If the elbow drive of a robot arm runs past its limits, this part must stop it. It sits on the flat inner face of the upper arm's cheek, which has two Ø6.6 holes at ±9.5° on a 61.5 mm radius about the elbow axis, and between them a hole for a Ø8 dowel, which is driven in from outside once the part is in place, sits tight in the cheek and stands 13 mm out of its inner face; tools reach it only from outside the cheek. Two urethane pads on the turning elbow, 55.5 to 67.5 mm from the axis and 4 to 24 mm from the cheek's face, have radial faces 194° apart, and the elbow must travel 164° between contacts. The recess round the part runs from a Ø86 reducer body to a 70 mm radius and is 25 mm deep. A stalled drive presses with 178 N m. One goes into each of 800 arms a year.

The pads' faces are 194° apart and the travel is 164°, so the block is a 30° sector. Its flanks are radial and meet the pads flat.

The force is 178 / 0.0615 = 2.9 kN. I mill the block from C45 bar and blacken it. It spans radii of 55 to 68 mm, covering the pads' width and leaving 2 mm to the recess wall. At 22 mm high it meets 18 of the pads' 20 mm, the last 0.5 mm with a rounded edge, and keeps 3 mm off the floor.

The dowel takes the stalled drive's push, at 2900 / 50 = 58 MPa in shear, so the screws only clamp. A blow at speed is harder, and the dowel is not yet shown to hold it. At the elbow's full 360° a second the 7 kg payload alone, 0.56 m out, brings 43 J. A pad crushed through all its 8 mm would still pass on 43 / 0.008 = 5.4 kN on average, or 108 MPa, and the forearm's mass and the drive's push come on top. Before the series starts, an arm must be run onto both pads at full speed and load, and neither the dowel nor its hole in the cheek may give. The dowel's hole in the block is reamed 0.03 mm over size, so that the dowel slips in from outside. It goes in last, with the screws still loose: 3 mm off the floor, the block could not be lifted over a dowel that already stood 13 mm out. The M6 threads are blind and open towards the cheek, since the screws come from outside. The flanks' edges at the free end press into the pads 2 mm short of their ends, and would cut the urethane if they were sharp: they have a 0.5 mm radius, which runs on round the whole free end. The flank corners lie just outside the pads' width, but a crushed pad bulges over them, so they have the same radius.

CAD program (CadQuery, mm):

```python
"""J3 (elbow) stop block. z is the elbow axis, and +x runs through the dowel; z = 22 seats on the cheek, z = 0 is the free end."""

import math
import cadquery as cq

LEAD = 0.5  # radius of the flank corners and of the free end's edges
PITCH = {6: 1}
CORE_DRILL = {6: 5}
POINT = 0.182  # height of a 140 degree drill point, per diameter


def polar(diameter, angles):
    return tuple((diameter / 2 * math.cos(math.radians(a)), diameter / 2 * math.sin(math.radians(a))) for a in angles)


def hole_shape(d, full, core, end):
    """A tapped or reamed hole down from z = 0: d to the depth full, and the drill before it, core, to the depth end."""
    r = d / 2
    return (
        cq.Workplane("XZ")
        .polyline([(0, 0), (r, 0), (r, -full), (core / 2, -full), (core / 2, -end), (0, -end - POINT * core)])
        .close()
        .revolve(360, (0, 0, 0), (0, 1, 0))
    )


DOWEL_SLIP = 0.03
STOP_DOWEL, STOP_SCREW = (8, 20), 6

FORK_IN = 72
J3_SEAT = 79

# A steel sector about z, to both sides of +x. Two screws hold it down; a dowel takes the blow.
r, width, height, half, spread = 61.5, 13, 22, 15, 9.5

inner = polar(2 * r - width, (-half, 0, half))
outer = polar(2 * r + width, (-half, 0, half))

piece = (
    cq.Workplane("XY")
    .moveTo(*inner[0])
    .lineTo(*outer[0])
    .threePointArc(outer[1], outer[2])
    .lineTo(*inner[2])
    .threePointArc(inner[1], inner[0])
    .close()
    .extrude(height)
    # The flank corners and the free end's edges are rounded, to spare the pads; the edges on the cheek stay sharp
    .edges("|Z or <Z")
    .fillet(LEAD)
)

# Threads
thread_depth = 14
thread = hole_shape(STOP_SCREW, thread_depth, CORE_DRILL[STOP_SCREW], thread_depth + 3 * PITCH[STOP_SCREW])
for x, y in polar(2 * r, (-spread, spread)):
    piece = piece.cut(thread.translate((x, y, height)))

# Dowel hole
dowel_d = STOP_DOWEL[0] + DOWEL_SLIP
dowel_depth = STOP_DOWEL[1] - J3_SEAT + FORK_IN - 0.5
dowel_hole = hole_shape(dowel_d, dowel_depth + 1, round(dowel_d - 0.2, 1), dowel_depth + 2)
piece = piece.cut(dowel_hole.translate((r, 0, height)))

result = piece
```
